A hand slides this rod forward to hold back a row of standing ampoules, and draws it back to let them go.

- It slides in a 5.1 mm hole through a 12 mm post and is clamped there by a screw from above.
- Its axis crosses the row's centre line 86.3 mm from the post's axis, at 33 degrees to the row.
- At that height the necks are 5.8 mm across and 11.1 mm apart. When the row is held, one neck's centre is 3.4 mm past the crossing and the next 7.7 mm before it.
- Drawn back, the rod must leave the necks free.
- A knurled grip is pressed on between post and row.
- The row pushes with about 0.6 N. The operator should see when the rod is fully forward.
- 20 a year.

The rod crosses the row at a slant, so the space between two necks is narrower than it looks. The nearer held neck lies 7.7 x sin 33 = 4.2 mm from the rod's axis. With the neck's radius of 2.9, a 5 mm tip would need 5.4 and hit the glass; a 2 mm tip needs 3.9. So the last 12 mm are turned down to 2 mm. At 0.6 N that bends it with under 10 MPa.

The stroke is 12 mm. Drawn back, the tip is 6.5 mm off the row's centre line and clear of the necks. The total length is 92.3 mm, chosen so that the tail is flush with the post when the tip stands on the centre line. The operator can see or feel that.

The shank is 5 mm bright bar of 303, ground so that it slides and takes the pressed-on grip.

CAD program (build123d, mm):

```python
"""Stop rod. Slid forward by its grip until its tail is flush with the post, its tip stands on the row's centre line between two necks and holds the row back."""

import math
from build123d import *

STOP_Y = 47
STOP_TURN = -33
STOP_POST_D = 12
STOP_ROD_D = 5
STOP_SLIDE = 12
STOP_TIP_D = 2
STOP_TIP_L = 12
STOP_ROD_BACK, STOP_ROD_FRONT = STOP_POST_D / 2 + STOP_SLIDE, STOP_Y / math.sin(math.radians(-STOP_TURN)) - STOP_SLIDE


def section(corners):
    """A half section through the Z axis from (radius, z) corners."""
    with BuildSketch(Plane.XZ) as half:
        with BuildLine():
            Polyline(*corners, close=True)
        make_face()
    return half.sketch


def turned(start, *steps, edge=0.5):
    """A stepped round body along Z: each step is (diameter, the z where it ends). Outer corners are chamfered."""
    corners, z0 = [(0, start)], start
    for k, (d, z1) in enumerate(steps):
        before, after = steps[k - 1][0] if k else 0, steps[k + 1][0] if k + 1 < len(steps) else 0
        low, high = (min(edge, (d - other) / 5) if d - other > 0.9 else 0 for other in (before, after))
        corners += [(d / 2 - low, z0), (d / 2, z0 + low)] if low else [(d / 2, z0)]
        corners += [(d / 2, z1 - high), (d / 2 - high, z1)] if high else [(d / 2, z1)]
        z0 = z1
    revolve(section([*corners, (0, z0)]), Axis.Z)


with BuildPart() as stop:
    turned(-STOP_ROD_BACK, (STOP_ROD_D, STOP_ROD_FRONT - STOP_TIP_L), (STOP_TIP_D, STOP_ROD_FRONT))

result = stop.part
```
